We need the block that tilts at the end of a robot's forearm and carries the tool's reducer. Datum: where the tilt axis crosses the tool axis. It swings between cheeks 83 mm apart. On one side a reducer, 80 mm across and 26.5 long, seats 14 mm from the middle with twelve M3 on 74; a 13 by 5 mm bearing for its input shaft lies inside it, from 17 to 22. On the other side a 52 by 7 mm bearing ends at 39.5. In front, at 45, sits the tool reducer: pilot 45, six M3 on 54 (three at top, three at bottom, 22.5° apart) and two 3 mm dowels at 45°. Its shaft's 16 mm bearing ends at 31.2, and a wave washer fills the 1.2 mm to a shoulder at 30. Two mitre gears, 21.2 mm across, mesh at the datum and need regreasing. Peak torques are 37 N m in tilt and 23 at the tool. We make 800 yearly, without permanent moulds.

The block is a small gear housing with openings on four sides. A356, sand cast with a core from each side, gives the rooms, and milling gives the seats.

The width is 79 mm, 2 mm clear of each cheek. To stay that narrow, the input bearing sits in a boss 20 mm across and 8 high that reaches up inside the reducer. A boring tool can't pass it, so the recess wall is milled to size. The body is 44 to 45 mm in radius round the 80 mm recess, which leaves 3 to 5 mm of wall, with 3 over the flat underneath. The least is in front, where the tool reducer's pilot is sunk 2.5 mm into the face at 45 and leaves 2.5 mm.

Between the two sides lies a gear chamber of 56 mm. Its floor is faced back to 11.5 mm from the middle, and clears the gear's 10.6 mm radius by 0.9. The input bearing's seat is blind, so grease stays on its own side.

A round boss of 66 mm in front takes the tool reducer. Underneath, a 10 mm port with a flat seat and four M3 threads gives access for grease.

The part in CadQuery (millimetres):

```python
"""Wrist body."""

import math
import cadquery as cq

DRAFT = 1
CAST_FILLET = 3
LEAD_IN = 0.5
HOUSING_PLAY = 0.01
SUPPORT_GRIP = 0.01
DRILL_POINT = 118
NOSE_DOWEL = (3, 8)
PILOT_DEPTH = 2
CUP_PCD = 54
CUP_PILOT = 45
HALF, SEAT, WALL, BOSS = 39.5, 14, 4.5, 8
REDUCER_OD, SCREW_PCD, SCREW_COUNT = 80, 74, 12
WRIST_R = 45
WRIST_FRONT = 40
NOSE_D = 66
NOSE_SEAT = 45
CHAMBER_D = 56
GREASE_AT = (-20, 6)
GREASE_SCREWS = (27, 18)
GREASE_PORT, GREASE_PORT_AT = 10, (4, 4)
PINION_SHOULDER = 30
OVER = 0.1  # cutters start this far outside the faces


def polar(radius, degrees):
    return radius * math.cos(math.radians(degrees)), radius * math.sin(math.radians(degrees))


def stepped_holes(places, d, depth, drill, length):
    """Cutters for holes of one diameter on top of a longer, pointed pilot hole."""
    point = drill / 2 / math.tan(math.radians(DRILL_POINT / 2))
    tool = (
        cq.Workplane("XZ")
        .polyline([(0, -length - point), (drill / 2, -length), (drill / 2, -depth), (d / 2, -depth), (d / 2, 0.5), (0, 0.5)])
        .close()
        .revolve(360, (0, 0, 0), (0, 1, 0))
        .val()
    )
    return places.eachpoint(lambda loc: tool.moved(loc), True)


def tapped(places, depth):
    """M3 threads."""
    return stepped_holes(places, 3, depth, 2.5, depth + 2.5 * 0.5)


# Cast skin: both halves narrow away from the parting
block = (
    cq.Workplane("XZ")
    .moveTo(0, WRIST_R)
    .lineTo(2 - WRIST_FRONT, WRIST_R)
    .tangentArcPoint((-WRIST_FRONT, WRIST_R - 2), relative=False)
    .lineTo(-WRIST_FRONT, 2 - WRIST_R)
    .tangentArcPoint((2 - WRIST_FRONT, -WRIST_R), relative=False)
    .lineTo(0, -WRIST_R)
    .threePointArc((WRIST_R, 0), (0, WRIST_R))
    .close()
    .extrude(HALF, taper=DRAFT)
)
drum = cq.Workplane("XZ").circle(WRIST_R - 1).extrude(HALF, taper=DRAFT)
nose = cq.Workplane("YZ", origin=(-20, 0, 0)).circle(NOSE_D / 2).extrude(20 - NOSE_SEAT)
wrist = block.union(drum).mirror("XZ", union=True).union(nose)

# Cored chamber between the reducer's wall and the support bearing's
chamber_start, chamber_end = WALL - SEAT, HALF - 7 - 4
chamber = (
    cq.Workplane("XZ", origin=(0, chamber_start, 0))
    .circle(CHAMBER_D / 2)
    .extrude(chamber_start - chamber_end)
    .edges("%CIRCLE")
    .fillet(CAST_FILLET)
)
wrist = wrist.cut(chamber)

# Reducer recess, with the input bearing's seat in the boss on its floor
recess_r = REDUCER_OD / 2
input_r = (13 + HOUSING_PLAY) / 2
top = -SEAT - BOSS
recess = (
    cq.Workplane("XY")
    .polyline([
        (0, -HALF - OVER),
        (recess_r + LEAD_IN + OVER, -HALF - OVER),
        (recess_r, -HALF + LEAD_IN),
        (recess_r, -SEAT),
        (10, -SEAT),
        (10, top),
        (input_r + LEAD_IN, top),
        (input_r, top + LEAD_IN),
        (input_r, top + 5),
        (5.5, top + 5),
        (5.5, top + 5.5),
        (0, top + 5.5),
    ])
    .close()
    .revolve(360, (0, 0, 0), (0, 1, 0))
)
wrist = wrist.cut(recess)

# Support bearing, and room for the pinion
support_r = (52 - SUPPORT_GRIP) / 2
support = (
    cq.Workplane("XY")
    .polyline([
        (0, HALF + OVER),
        (support_r + LEAD_IN + OVER, HALF + OVER),
        (support_r, HALF - LEAD_IN),
        (support_r, HALF - 7),
        (24, HALF - 7),
        (24, 0),
        (20, 0),
        (20, chamber_start - 2),
        (0, chamber_start - 2),
    ])
    .close()
    .revolve(360, (0, 0, 0), (0, 1, 0))
)
wrist = wrist.cut(support)

# Flexspline screws
flexspline = cq.Workplane("XZ", origin=(0, -SEAT, 0)).polarArray(SCREW_PCD / 2, 180 / SCREW_COUNT, 360, SCREW_COUNT)
wrist = wrist.cut(tapped(flexspline, 7.5))

# J6 reducer pilot, pinion bearing and pinion shaft
pilot_r = CUP_PILOT / 2
pinion_r = (16 + HOUSING_PLAY) / 2
floor = -NOSE_SEAT + PILOT_DEPTH + 0.5
pinion = (
    cq.Workplane("XY")
    .polyline([
        (-NOSE_SEAT - OVER, 0),
        (-NOSE_SEAT - OVER, pilot_r + LEAD_IN + OVER),
        (-NOSE_SEAT + LEAD_IN, pilot_r),
        (floor, pilot_r),
        (floor, pinion_r + LEAD_IN),
        (floor + LEAD_IN, pinion_r),
        (-PINION_SHOULDER, pinion_r),
        (-PINION_SHOULDER, 7),
        (floor + 18, 7),
        (floor + 18, 0),
    ])
    .close()
    .revolve(360, (0, 0, 0), (1, 0, 0))
)
wrist = wrist.cut(pinion)

# Nose dowels and screws
J6_FRAME = cq.Plane(origin=(-NOSE_SEAT, 0, 0), xDir=(0, 1, 0), normal=(-1, 0, 0))
NOSE_SCREWS = [polar(CUP_PCD / 2, start + turn) for start in (67.5, 90, 112.5) for turn in (0, 180)]
NOSE_PINS = [polar(CUP_PCD / 2, angle) for angle in (45, 225)]
dowel_d, dowel_depth = NOSE_DOWEL[0], NOSE_DOWEL[1] / 2
wrist = wrist.cut(
    stepped_holes(cq.Workplane(J6_FRAME).pushPoints(NOSE_PINS), dowel_d, dowel_depth, dowel_d - 0.2, dowel_depth + 1)
)
wrist = wrist.cut(tapped(cq.Workplane(J6_FRAME).pushPoints(NOSE_SCREWS), 10))

# Grease cover seat, port and screws
GREASE_FACE = cq.Plane(origin=(*GREASE_AT, 2 - WRIST_R), xDir=(1, 0, 0), normal=(0, 0, -1))
cover_seat = cq.Workplane(GREASE_FACE).center(7, GREASE_AT[1]).rect(58, 2 * HALF + 8).extrude(2.5)
port = cq.Workplane(GREASE_FACE).center(*GREASE_PORT_AT).circle(GREASE_PORT / 2).extrude(-26)
wrist = wrist.cut(cover_seat).cut(port)
wrist = wrist.cut(tapped(cq.Workplane(GREASE_FACE).rarray(*GREASE_SCREWS, 2, 2), 7))

result = wrist
```
